This is the turning shoulder of a 60 kg robot: it sits on the swing reducer and carries the shoulder reducer and two motors. Datum: the vertical axis, at the swing reducer's seat.

- Swing reducer below: 300 mm spigot, sixteen M12 on 322 mm.
- Its central gear runs in a ball bearing of 115 mm outside diameter, 65 mm up, with a 100 mm shaft seal above.
- Swing motor: upright, shaft down, 140 mm behind the axis, face 140 mm up; 110 mm spigot, four M8 on 145 mm.
- Shoulder axis: level, 175 mm forward, 300 mm up. Its reducer seats 45 mm to the right: 248 mm spigot, twenty-four M12 on 272 mm. Its motor seats 45 mm to the left: 114.3 mm spigot, four M12 on 200 mm.
- Peak torque: 4.9 kNm swing, 9.3 kNm shoulder.
- Swing stop: a pawl on the base, its finger 20 mm thick, 226.5 mm from the vertical axis and reaching 55 mm up as it leans, 60 mm as it swings over.
- Shoulder stop: a steel sector on the drum's face, 80 mm to the right, its middle 30° behind straight down; four M10 and four 10 mm dowels on 315 mm.
- Two cable clamps, each on two M6: one 128 mm to the right and 101 mm up, screws 38 mm apart; one close to the vertical axis, 235 mm up, screws 32 mm apart.
- Both gear sets run in separate oil baths.
- 1,200 a year.

Four drive seats and two oil baths in one body make a cored casting the natural choice, and 1,200 a year pays for the pattern. A weldment would need many oil-tight seams. Ductile iron gives stiffness and sound M12 threads, 20 to 25 mm deep.

The casting lies on its side round two cores, one for each gear case, with solid iron between them. A neck joins the round turntable to the shoulder drum. Where the lower core hollows it, the peak 9.3 kNm acts on roughly 290 cm³, about 32 MPa.

All seats are milled after casting. The reducer and motor bores begin with 20° cones, so that their O-rings slide in uncut. Each case has its own plugged oil holes, and a low outlet drains the floor of the shoulder case. A horn on the turntable works the swing stop, and a rib and a web carry the cable clamps.

CAD program (CadQuery, mm):

```python
"""Frame: x forward, y left, z up from the base's feet, so the swing reducer's seat is at z = 195. Axis 1 is the swing, axis 2 the shoulder."""

import math
import cadquery as cq

PX, PY, PZ = cq.Vector(1, 0, 0), cq.Vector(0, 1, 0), cq.Vector(0, 0, 1)


def facing(origin, normal):
    """The plane through origin that looks along normal."""
    across = PY if abs(normal.x) > 0.9 else PX
    return cq.Plane(origin, across - normal * across.dot(normal), normal)


def polar(radius, angle):
    return radius * math.cos(math.radians(angle)), radius * math.sin(math.radians(angle))


def circle_of(centre, normal, diameter, count):
    """Points on a bolt circle; they straddle the centre lines."""
    plane = facing(centre, normal)
    return [plane.toWorldCoords(polar(diameter / 2, (180 + 360 * k) / count)) for k in range(count)]


def zero_mark(at, out):
    """One of the two dimples that line up when an axis stands at 0."""
    return [cq.Vector(at) + out], out, 3, 3, "mark"


SHOULDER_Z = 495
SHOULDER_X = 175
RANGE2 = (-90, 150)
STOCK, CLEARED, LEAD_IN = 3, 9, (0.5, 0.5)  # machining stock; height that a facing cut clears; chamfer on seats and ends
BEARING_FIT = 0.016
PITCH = {6: 1, 8: 1.25, 10: 1.5, 12: 1.75}
LONG_LEAD, SHORT_LEAD = (3, 1.1), (2, 0.7)  # 20 degree lead-ins for O-rings of 3 and 2 mm cord
RV1_CASE, RV1_SEAT, RV1_BOLTS = 150, 65, (322, 16)
RV2_FLANGE, RV2_CASE, RV2_SEAT, RV2_BOLTS = 147.5, 124, 68, (272, 24)
MOTOR1_SPIGOT, MOTOR1_BOLTS = 110, 145
MOTOR2_SPIGOT, MOTOR2_BOLTS = 114.3, 200
GEAR1_MODULE, PINION1_TEETH, CENTRE1_TEETH = 2, 30, 110
B6818 = (90, 115, 13)
SEAL1 = (80, 100, 10)


def housed(bearing):
    """Diameter of the bore in iron or steel that takes a bearing."""
    return bearing[1] - BEARING_FIT / (1 if bearing[1] > 35 else 2)


ARM_CLAMP, BRANCH_CLAMP = 38, 32  # pitch of the clamps' screws
DECK_Z = 130
HORN, HORN_Z = [(0, 160), (25, 160), (20, 238, 4), (0, 240)], 219
MARK1 = cq.Vector(*polar(1, 60), 0)
FRAME_Z, FRAME_TOP, DRUM_Y, MOTOR1_Z, MOTOR2_Y, HUB2_Y = DECK_Z + RV1_SEAT, 290, -80, 335, 45, -113
MOTOR1_AT = cq.Vector(-GEAR1_MODULE * (PINION1_TEETH + CENTRE1_TEETH) / 2, 0, MOTOR1_Z)
MOTOR2_AT = cq.Vector(SHOULDER_X, MOTOR2_Y, SHOULDER_Z)
TURNTABLE = [(0, 189), (146, 189), (180, 192), (180, 240, 22), (152, 268, 40), (74, 279, 10), (66, 293), (0, 297)]
DRUM = [(0, -86), (144, -86), (166.5, -83), (168.5, 0), (168, 15, 12), (134, 24, 6), (128, 37, 5), (0, 37)]  # along y
MOTOR1_BOSS = [(0, 198), (66, 202, 10), (70, 300, 20), (84, 316, 6), (84, 338), (0, 343)]
NECK_ROWS = [(245, 40, 166, -78, 110, 2.4, 0), (285, 54, 196, -76, 92, 2.6, 0), (330, 58, 252, -74, 62, 3, 0),
             (385, 58, 304, -72, 32, 3.5, 0), (440, 58, 326, -66, 18, 3.5, 0), (480, 62, 328, -60, 14, 3.5, 0)]  # z, x0, x1, y0, y1
GEAR1_ROOM = [(0, 180), (147, 180), (147, 221), (133, 222), (132, 234), (119, 236), (118, 260, 4), (66, 260), (64, 257), (47, 257), (47, 300), (0, 300)]
GEAR2_ROOM = [(0, -95), (145, -95), (145, -48), (121, -48), (121, -10), (157, -10, 5), (157, 6, 6), (124, 15), (54, 16), (54, 56), (0, 56)]
MOTOR1_ROOM = [(0, 230), (37, 230, 3), (38, 258), (57, 275, 10), (60, 312, 8), (37, 314), (37, 350), (0, 350)]
NECK_ROOM = [(250, 76, 112, -40, 40, 12), (285, 72, 170, -54, 62, 34), (322, 72, 215, -58, 48, 34)]
BEARING1_Z = 260


def on_axis2(y):
    return cq.Vector(SHOULDER_X, y, SHOULDER_Z)


# holes: points, direction out of the metal, diameter, depth, kind
CASE1_TAPS = (circle_of((0, 0, FRAME_Z), -PZ, *RV1_BOLTS), -PZ, 12, 23, "tap")
CASE2_TAPS = (circle_of(on_axis2(HUB2_Y + RV2_SEAT), -PY, *RV2_BOLTS), -PY, 12, 25, "tap")
MOTOR1_TAPS = (circle_of(MOTOR1_AT, PZ, MOTOR1_BOLTS, 4), PZ, 8, 14, "tap")
MOTOR2_TAPS = (circle_of(MOTOR2_AT, PY, MOTOR2_BOLTS, 4), PY, 12, 20, "tap")
STOP2_CIRCLE, STOP2_SCREWS, STOP2_DOWELS = 157.5, (-27, -7, 7, 27), (-34, -17, 17, 34)
STOP2_ANGLE = math.radians(180 + sum(RANGE2) / 2)  # about y, from z
STOP2_PLANE = cq.Plane(on_axis2(DRUM_Y), cq.Vector(math.sin(STOP2_ANGLE), 0, math.cos(STOP2_ANGLE)), -PY)
# the tapped and the reamed holes under a stop
STOP2_SEAT = [([STOP2_PLANE.toWorldCoords(polar(STOP2_CIRCLE, a)) for a in angles], -PY, 10, depth, kind)
              for angles, depth, kind in ((STOP2_SCREWS, 18, "tap"), (STOP2_DOWELS, 15, "ream"))]
FRAME_MARKS = [zero_mark(MARK1 * 180 + PZ * 204, MARK1), zero_mark((SHOULDER_X, -70, 669), PZ)]
FRAME_CLAMP, BRANCH_AT = cq.Vector(14, -128, 296), cq.Vector(-16, 4, 430)  # the branch to motors 1 and 2 rises along axis 1 to its clamp
FRAME_CLAMP_TAPS = ([FRAME_CLAMP + PX * (s * ARM_CLAMP / 2) for s in (1, -1)], PZ, 6, 14, "tap")
BRANCH_TAPS = ([BRANCH_AT + PX * (s * BRANCH_CLAMP / 2) for s in (1, -1)], PY, 6, 14, "tap")
OIL1_HOLES = ([(-72, s * 78, 275.5) for s in (1, -1)], PZ, 10, 15.5, "through")
OIL2_HOLES = ([on_axis2(37) + cq.Vector(x, 0, z) for x, z in ((0, 108), (108, 0), (-108, 0))], PY, 10, 22, "through")
OUTLET2 = ([on_axis2(48) - PZ * 152], PY, 10, 43, "sunk")  # drains the floor of the gear case of axis 2
OUTLET2_SINK = (16, 16)
# seats: centre, direction out of the metal, diameter, depth, lead-in
FRAME_SEATS = [((0, 0, FRAME_Z), -PZ, 372, 0, None), ((0, 0, FRAME_Z), -PZ, 2 * RV1_CASE, 25, LONG_LEAD),
               ((0, 0, BEARING1_Z - 1), -PZ, 136, 0, None), ((0, 0, BEARING1_Z - 1), -PZ, housed(B6818), B6818[2] + 1, LEAD_IN),
               ((0, 0, BEARING1_Z + B6818[2]), -PZ, SEAL1[1], 26, None),
               (on_axis2(DRUM_Y), -PY, 344, 0, None), (on_axis2(DRUM_Y), -PY, 2 * RV2_FLANGE + 1, HUB2_Y + RV2_SEAT - DRUM_Y, None),
               (on_axis2(HUB2_Y + RV2_SEAT), -PY, 2 * RV2_CASE, 40, LONG_LEAD),
               (MOTOR2_AT, PY, MOTOR2_SPIGOT, 32, SHORT_LEAD),
               (MOTOR1_AT, PZ, 176, 0, None), (MOTOR1_AT, PZ, MOTOR1_SPIGOT, 10, SHORT_LEAD)]
FRAME_FLATS = [(MOTOR2_AT, PY, 196, 196), (FRAME_CLAMP, PZ, 84, 32), (BRANCH_AT - PX * 12, PY, 74, 56)]
FRAME_HOLES = [CASE1_TAPS, CASE2_TAPS, MOTOR1_TAPS, MOTOR2_TAPS, *STOP2_SEAT, FRAME_CLAMP_TAPS, BRANCH_TAPS, OIL1_HOLES, OIL2_HOLES, OUTLET2, *FRAME_MARKS]


def outline(points):
    """A polygon; a third number rounds that corner."""
    sketch = cq.Sketch().polygon([p[:2] for p in [*points, points[0]]])
    for p in points:
        if len(p) > 2:
            sketch = sketch.reset().vertices(cq.selectors.NearestToPointSelector((*p[:2], 0))).fillet(p[2])
    return sketch.reset()


def turned(profile, at=(0, 0, 0), axis=PZ):
    plane = facing(at, axis)
    return cq.Workplane(cq.Plane(plane.origin, plane.xDir, -plane.yDir)).placeSketch(outline(profile)).revolve(360, (0, 0, 0), (0, 1, 0))


def block(rows, plane="XY"):
    """A drafted block through rounded rectangles (z, x0, x1, y0, y1, corner)."""
    sections = [
        cq.Sketch().rect(x1 - x0, y1 - y0).vertices().fillet(corner).reset().moved(cq.Location(cq.Vector((x0 + x1) / 2, (y0 + y1) / 2, z)))
        for z, x0, x1, y0, y1, corner in rows
    ]
    return cq.Workplane(plane).placeSketch(*sections).loft(ruled=True)


def drill_size(d, depth, kind):
    """Diameter and full depth of the drill that makes these holes."""
    if kind == "tap":
        return round((d - PITCH[d]) * 20) / 20, depth + 2 * PITCH[d]
    return d - 0.2, depth + 1


def drilled(body, sets):
    bits = []
    for points, out, d, depth, kind in sets:
        r = d / 2
        top = [(0, 0.2), (r, 0.2)]
        if kind == "sunk":
            wide, high = OUTLET2_SINK
            top = [(0, high), (wide / 2, high), (wide / 2, 0), (r, 0)]
        if kind in ("through", "sunk"):
            end = [(r, -depth - 0.5), (0, -depth - 0.5)]
        elif kind == "mark":
            end = [(r, -depth), (0, -depth - 0.3 * d)]
        else:
            drill, deep = drill_size(d, depth, kind)
            end = [(r, -depth), (drill / 2, -depth), (drill / 2, -deep), (0, -deep - 0.18 * drill)]
        bits += [turned(top + end, p, out).val() for p in points]
    return body.newObject([body.val().cut(*bits)])


def machined(body, seats, flats):
    for at, out, d, depth, lead in seats:
        r = d / 2
        if lead:
            long, wide = lead
            mouth = [(r, -long), (r + wide * (1 + 0.1 / long), 0.1), (0, 0.1)]
        else:
            top = 0.1 if depth else CLEARED
            mouth = [(r, top), (0, top)]
        body = body.cut(turned([(0, -depth), (r, -depth), *mouth], at, out))
    for at, out, length, width in flats:
        body = body.cut(cq.Workplane(facing(at, out)).box(length, width, CLEARED, centered=(True, True, False)))
    return body


def section(x, y0, y1, z0, z1, n, mid, slope):
    """The outline across X at x: y0 to y1 wide at height mid, z0 to z1 high; n is 2 for an ellipse and 6 for nearly square. Both halves lean in from mid by slope."""
    y, half, edges = (y0 + y1) / 2, (y1 - y0) / 2, []
    for high in (z1 - mid, z0 - mid):
        lean = min(slope * abs(high), 0.6 * half)
        turns = [k * math.pi / 400 for k in range(401)]
        rise = [abs(math.sin(t)) ** (2 / n) if 0 < k < 400 else 0 for k, t in enumerate(turns)]
        fine = [complex(y + (half - lean * r) * math.copysign(abs(math.cos(t)) ** (2 / n), math.cos(t)), mid + high * r) for t, r in zip(turns, rise)]
        run = [0]
        for a, b in zip(fine, fine[1:]):
            run.append(run[-1] + abs(b - a))
        points = [fine[0]]
        for k in range(1, 12):
            s = run[-1] * k / 12
            i = sum(length <= s for length in run) - 1
            points.append(fine[i] + (fine[i + 1] - fine[i]) * ((s - run[i]) / (run[i + 1] - run[i])))
        points.append(fine[-1])
        ways = [cq.Vector(0, -lean, way * high).normalized() * (run[-1] / 12) for way in (1, -1)]
        edges.append(cq.Edge.makeSpline([cq.Vector(x, p.real, p.imag) for p in points], tangents=ways, parameters=list(range(13)), scale=False))
    return cq.Wire.assembleEdges(edges)


def even(rows, count=20):
    """Rows at even steps, on curves that pass through the given ones and never overshoot them."""
    steps = [math.hypot(b[0] - a[0], max(abs(v - u) for u, v in zip(a[1:5], b[1:5]))) for a, b in zip(rows, rows[1:])]
    rates = [[(v - u) / h for u, v in zip(a, b)] for a, b, h in zip(rows, rows[1:], steps)]
    slopes = [rates[0], *([2 * p * q / (p + q) if p * q > 0 else 0 for p, q in zip(a, b)] for a, b in zip(rates, rates[1:])), rates[-1]]
    out = []
    for i in range(count):
        s, k = i * sum(steps) / (count - 1), 0
        while k < len(steps) - 1 and s > steps[k]:
            s, k = s - steps[k], k + 1
        t, h = s / steps[k], steps[k]
        out.append([(1 + 2 * t) * (1 - t) ** 2 * a + t * (1 - t) ** 2 * h * p + t * t * (3 - 2 * t) * b + t * t * (t - 1) * h * q for a, b, p, q in zip(rows[k], rows[k + 1], slopes[k], slopes[k + 1])])
    return out


def sculpted(rows, at, draft=1.5):
    """A smooth solid along X through rows (x, y0, y1, z0, z1, n, mid)."""
    place = cq.Location(at)
    return cq.Workplane(obj=cq.Solid.makeLoft([section(*r, math.tan(math.radians(draft))).moved(place) for r in even(rows)]))


def frame_outside():
    frame = turned(TURNTABLE)
    frame = frame.union(turned(MOTOR1_BOSS, (MOTOR1_AT.x, 0, 0)))
    frame = frame.union(turned(HORN, PZ * HORN_Z, PY))
    (x, y, z), half = FRAME_CLAMP.toTuple(), ARM_CLAMP / 2 + 10  # a rib and a web carry the cable clamps
    frame = frame.union(block([(0, x - half - 4, x + half + 4, 240, z + 6, 4), (14 - y, x - half, x + half, 244, z + STOCK, 4)], "XZ"))
    x, y, z = BRANCH_AT.toTuple()
    frame = frame.union(block([(level, x - 27 - s, 45, z - 17 - s, z + 17 + s, 8) for level, s in ((-y - STOCK, 0.5), (0, 1), (18, 0))], "XZ"))
    frame = frame.union(sculpted(NECK_ROWS, cq.Plane((0, 0, 0), PZ, PY)))
    frame = frame.union(turned(DRUM, on_axis2(0), PY))
    # a cast pad under the flat face of motor 2, with its draft
    frame = frame.union(block([(-20, -93, 93, -93, 93, 22), (STOCK, -92, 92, -92, 92, 22)], facing(MOTOR2_AT, PY)))
    return frame.union(block([(y, SHOULDER_X - w, SHOULDER_X + w, 650, top, 3) for y, w, top in ((-8, 9, 670), (0, 10, 671), (78, 8, 669))], "XZ"))  # rib for the zero mark


def frame_room():
    """The gear cases of axes 1 and 2"""
    return (
        turned(GEAR1_ROOM)
        .union(turned([(0, FRAME_TOP), (52, FRAME_TOP), (54, 312), (0, 314)]))
        .union(turned(MOTOR1_ROOM, (MOTOR1_AT.x, 0, 0)))
        .union(block(NECK_ROOM))
        .union(turned(GEAR2_ROOM, on_axis2(0), PY))
    )


piece = frame_outside().cut(frame_room())
piece = machined(piece, FRAME_SEATS, FRAME_FLATS)
result = drilled(piece, FRAME_HOLES)
```
